Tools bolt to a palletizing robot through this disc, which must offer an ISO 9409-1-125-6-M10 face: an 80 mm register, six M10 threads and a 10 mm dowel hole on a 125 mm circle. Measured up from that face, it meets a reducer's output at 33 mm, 120 mm across with twelve M8 threads on a 102 mm circle and a hollow 78 mm across in its middle, and the housing's 161 mm mouth begins at 35 mm. It carries 180 kg and up to 1,030 N m of twist in a dusty hall; the reducer's grease is filled from the tool side and must not leak at the joint. The sack gripper is centred in the register by a ring with a 64 mm bore, through which the grease gun reaches. Build 300 a year.

Both patterns have to fit in one disc without their holes meeting. I turn the two registers in C45, which gives strong M10 threads for tools that are changed often.

The disc is 160 mm across, 0.5 mm clear of the housing's mouth all round. A rim 3 mm high centres it on the reducer's output. Twelve M8 screws go in from the tool side, with their heads sunk below the face. At full twist each carries 1,030 / 0.051 / 12 = 1.7 kN. They are turned 15° from the tool's threads, which leaves about 6 mm of steel between a counterbore and the nearest M10 hole.

A recess 84 mm across and 1.5 mm deep holds an O-ring against the grease. A 6 mm hole in the 8 mm deep register takes the grease nipple, which is 13 mm high. Set on the register's floor, it would pass the tool face by 5 mm: it would clear the gripper's open ring, but a tool with a closed centre would strike it. So I sink it in a counterbore 20 mm across and 14 mm deep. Its tip then stays 1 mm behind the register's floor, the grease gun's mouthpiece still fits round it, and 9.5 mm of steel is left for its thread. A reamed hole in the disc's outside serves to set the axis to zero.

The part in build123d (millimetres):

```python
"""Tool flange."""

import math
from build123d import *

HAND_BELOW = 187


def flat(length, angle):
    """A step in a sketch."""
    return Vector(length * math.cos(math.radians(angle)), length * math.sin(math.radians(angle)), 0)


PITCH = {3: 0.5, 4: 0.7, 5: 0.8, 6: 1, 8: 1.25, 10: 1.5, 12: 1.75, 16: 2, 20: 2.5}
CLEAR = {3: 3.4, 4: 4.5, 5: 5.5, 6: 6.6, 8: 9, 10: 11, 12: 13.5, 16: 17.5, 20: 22, 24: 25}
HEAD = {3: 5.5, 4: 7, 5: 8.5, 6: 10, 8: 13, 10: 16, 12: 18, 16: 24, 20: 30}  # ISO 4762
CORD = 2
RING_GROOVE = (3, 1.5)
GAUGE_SEAT = (6, 6)  # reamed on both sides of axes 2 to 4; a gauge with two pins enters both at the axis' zero
UP = (0, 0, 1)
FAR = (0, 1, 0)
AHEAD = (1, 0, 0)
HAND_RV = dict(od=159, body=134, pilot=12, flange=20, length=50, face=57, carrier=120, race=126, hole=36, cranks=25, planet=13, sun=11.5,
               case_screws=(12, 6, 147), carrier_screws=(12, 8, 102), ring=80, tap=16, lobes=29)
SMALL_MOTOR_GAP = 40
WRIST_MOTOR = -57
WRIST_SEAT = WRIST_MOTOR - SMALL_MOTOR_GAP
FLANGE_D, FLANGE_CIRCLE, FLANGE_REGISTER = 160, 125, 80  # ISO 9409-1-125-6-M10
FLIP = Rot(180, 0, 0)


def facing(point, way=UP):
    """A place whose z points that way."""
    return Plane(point, x_dir=FAR if abs(way[0]) > 0.9 else AHEAD, z_dir=way).location


def around(place, count, d, start=0):
    """Places on a bolt circle."""
    return [place * Pos(flat(d / 2, start + 360 * k / count)) for k in range(count)]


def spun(points, rounds=()):
    """An outline of (radius, z) revolved about z; rounds: (corner, radius)."""
    with BuildPart() as part:
        with BuildSketch(Plane.XZ) as section:
            Polygon(*points, align=None)
            for corner, r in rounds:
                fillet(section.vertices().sort_by_distance((*points[corner], 0))[0], r)
        revolve(axis=Axis.Z)
    return part.part


def cut(places, tool):
    add([p * tool for p in places], mode=Mode.SUBTRACT)


def hole(places, d, depth, above=0):
    """Plain holes, or round faces cleared of their stock."""
    cut(places, Solid.make_cylinder(d / 2, depth + above, Plane((0, 0, -depth))))


def gauge_seat(place):
    hole([place], *GAUGE_SEAT, 1)


def tapped(places, m, depth):
    """Blind threads, drilled three pitches deeper."""
    core, deep = round(m - PITCH[m] + 0.01, 1) / 2, depth + 3 * PITCH[m]
    cut(places, spun([(0, -deep), (core, -deep), (core, -depth), (m / 2, -depth), (m / 2, 0), (0, 0)]))


def reamed(places, d, depth):
    """Blind dowel holes, drilled a little deeper."""
    hole(places, d, depth)
    hole(places, d - 0.3, depth + 2)


def sunk(places, m, depth, above):
    """Clearance holes with a counterbore that stands above the head's seat."""
    hole(places, CLEAR[m], depth)
    hole(places, HEAD[m] + 2, 0, above)


def bolts(place, pattern, start=0):
    count, _, d = pattern
    return around(place, count, d, start)


FLANGE_THICK = HAND_BELOW + WRIST_SEAT - HAND_RV["face"]
FLANGE_SCREWS = bolts(Pos(0, 0, 12) * FLIP, HAND_RV["carrier_screws"], 15)
TOOL_HOLES, TOOL_DOWEL = around(FLIP, 6, FLANGE_CIRCLE, 30), FLIP * Pos(FLANGE_CIRCLE / 2, 0)
REGISTER_DEEP, FLANGE_ZERO = 8, facing((0, FLANGE_D / 2, FLANGE_THICK - 8), FAR)
NIPPLE_WELL = (20, 14)  # across and deep; the nipple is 13 high, so it stays behind the register's floor
FLANGE_NIPPLE, FLANGE_RING_FLOOR = Pos(20, 0, REGISTER_DEEP + NIPPLE_WELL[1]) * FLIP, FLANGE_THICK - RING_GROOVE[1]  # greased from below, through the centring ring

r, pilot, register, top = FLANGE_D / 2, HAND_RV["carrier"] / 2 + 0.02, FLANGE_REGISTER / 2, FLANGE_THICK + 3
ring = HAND_RV["ring"] / 2 + CORD
with BuildPart() as flange:
    add(spun([(0, REGISTER_DEEP), (register, REGISTER_DEEP), (register, 0.5), (register + 0.5, 0), (r - 1, 0), (r, 1), (r, top - 1), (r - 1, top), (pilot + 0.5, top), (pilot, top - 0.5),
              (pilot, FLANGE_THICK), (ring, FLANGE_THICK), (ring, FLANGE_RING_FLOOR), (0, FLANGE_RING_FLOOR)]))
    hole([FLANGE_NIPPLE], 6, FLANGE_THICK)
    hole([FLANGE_NIPPLE], NIPPLE_WELL[0], 0, NIPPLE_WELL[1] + 1)
    sunk(FLANGE_SCREWS, 8, FLANGE_THICK - 12, 13)
    tapped(TOOL_HOLES, 10, 18)
    reamed([TOOL_DOWEL], 10, 12)
    gauge_seat(FLANGE_ZERO)

result = flange.part
```
